Between two plates 40 mm apart, this wall closes one corner of a drone's hexagonal electronics bay against water jets, on foam gaskets squeezed to 1 mm above and below. From the bay's centre, with arms 30° either side of the corner, it runs from hinge to hinge (each 23 mm either side of its arm's line), passes 5 mm posts at radius 223 on the corner and at 193.5 along each arm, 64.5 aside, and meets a splash cover's face 175 out along each arm, whose screw comes 40 aside at mid-height. On one flat, with its outer face at 199.5, it also carries an aerial box by two M3 screws, 83 and 94 from the arm's line at mid-height, which reach 5.5 mm in and hold about 1 N of shaking; 600 a year, half for each side of the aircraft.

A height of 38 mm leaves the 1 mm for each gasket. The wall is 3 mm thick and follows the corner at 199.5 mm, then steps in to 178 mm beside each hinge, where its inner face meets the splash cover. It ends 0.2 mm from the hinge. Bosses 10.2 mm across surround the three posts, with 5.4 mm holes that locate the wall without screws of its own.

Three millimetres of PETG would not hold a threaded insert and the end of its screw. Behind the aerial box I therefore thicken the wall to 8 mm over a width of 21 mm, with two 4 mm holes for melted-in inserts. The thick part runs the full height, so the wall prints standing on its edge without support there.

The screw holes lie at mid-height, so the same wall turned over serves the other side, and one print file covers all 600.

CAD program (OpenSCAD, mm):

```openscad
// Mast wall. Turned over, it serves the other side.

$fn = 96;
eps = 0.01;

BAY = 40;
GASKET_GAP = 1;
WALL = 3;
WALL_FACE = 199.5;
WALL_RECESS = 178;
WALL_STEP = 58;
WALL_HEIGHT = BAY - 2 * GASKET_GAP;
WALL_POST = [193.5, 64.5];
NOSE_POST = 223;
POST_D = 5;
SPACER_HOLE = 5.4;
COVER_SCREW = 40;
BASE_HALF = 23;
BOX_SCREWS = [-94, -83];
CLEAR_3 = 3.4;
BOX_SCREW_HOLE = 4;

function reversed(points) = [for (i = [len(points) - 1 : -1 : 0]) points[i]];

// An outline that is symmetric about its first axis, from one half.
function mirrored(points) = concat(
    points,
    [for (p = reversed(points)) if (abs(p[1]) > 1e-6) [p[0], -p[1], p[2]]]
);

// The arc of radius r that rounds corner b between its neighbours a and c.
function corner_arc(a, b, c, r) =
    let (
        to_a = (a - b) / norm(a - b),
        to_c = (c - b) / norm(c - b),
        half = acos(to_a * to_c) / 2,
        middle = (to_a + to_c) / norm(to_a + to_c),
        centre = b + middle * r / sin(half),
        start = b + to_a * r / tan(half) - centre,
        first = atan2(start[1], start[0]),
        sweep = sign(cross(b - a, c - b)) * (180 - 2 * half),
        steps = ceil(abs(sweep) * $fn / 360)
    )
    [for (i = [0 : steps])
        centre + r * [cos(first + sweep * i / steps), sin(first + sweep * i / steps)]];

// A shape through corners [u, v, radius]; radius 0 leaves the corner sharp.
module outline(points) {
    n = len(points);
    corners = [for (p = points) [p[0], p[1]]];
    polygon([
        for (i = [0 : n - 1])
            each points[i][2] == 0
                ? [corners[i]]
                : corner_arc(corners[(i + n - 1) % n], corners[i], corners[(i + 1) % n], points[i][2])
    ]);
}

// A point of a corner wall: radial along the next arm, lateral from that arm toward the corner.
function flank(radial, lateral, radius = 0) = [
    radial * cos(30) + lateral * sin(30),
    radial * sin(30) - lateral * cos(30),
    radius
];

POSTS = concat([[NOSE_POST, 0, 0]], mirrored([flank(WALL_POST[0], WALL_POST[1])]));

// A corner wall from one hinge to the next, with a boss round each spacer.
module wall_plan() {
    end = BASE_HALF + 0.2;
    outer = mirrored([
        flank(WALL_RECESS, end),
        flank(WALL_RECESS, WALL_STEP, 2),
        flank(WALL_FACE, WALL_STEP, 4),
        [WALL_FACE / cos(30), 0, 7]
    ]);
    inner = mirrored([
        flank(WALL_RECESS - WALL, end),
        flank(WALL_RECESS - WALL, WALL_STEP + WALL, 5),
        flank(WALL_FACE - WALL, WALL_STEP + WALL),
        [(WALL_FACE - WALL) / cos(30), 0, 0]
    ]);
    difference() {
        union() {
            outline(concat(outer, reversed(inner)));
            for (p = POSTS)
                translate([p[0], p[1]]) circle(d = POST_D + 2 * 2.6);
        }
        for (p = POSTS)
            translate([p[0], p[1]]) circle(d = SPACER_HOLE);
    }
}

// A hole square to the face at this angle, at mid height, between two radial levels.
module face_hole(d, low, high, x, angle) {
    rotate([90, 0, 90 + angle])
        translate([x, WALL_HEIGHT / 2, low])
            cylinder(d = d, h = high - low);
}

module corner_wall() {
    difference() {
        linear_extrude(WALL_HEIGHT) wall_plan();
        for (s = [1, -1])
            face_hole(CLEAR_3, WALL_RECESS - WALL - 1, WALL_RECESS + 1, -s * COVER_SCREW, s * 30);
    }
}

difference() {
    union() {
        corner_wall();
        rotate(30)
            translate([WALL_FACE - 8, BOX_SCREWS[0] - 5, 0])
                cube([7, BOX_SCREWS[1] - BOX_SCREWS[0] + 10, WALL_HEIGHT]);
    }
    for (x = BOX_SCREWS)
        face_hole(BOX_SCREW_HOLE, WALL_FACE - 8 - eps, WALL_FACE + eps, x, 30);
}
```
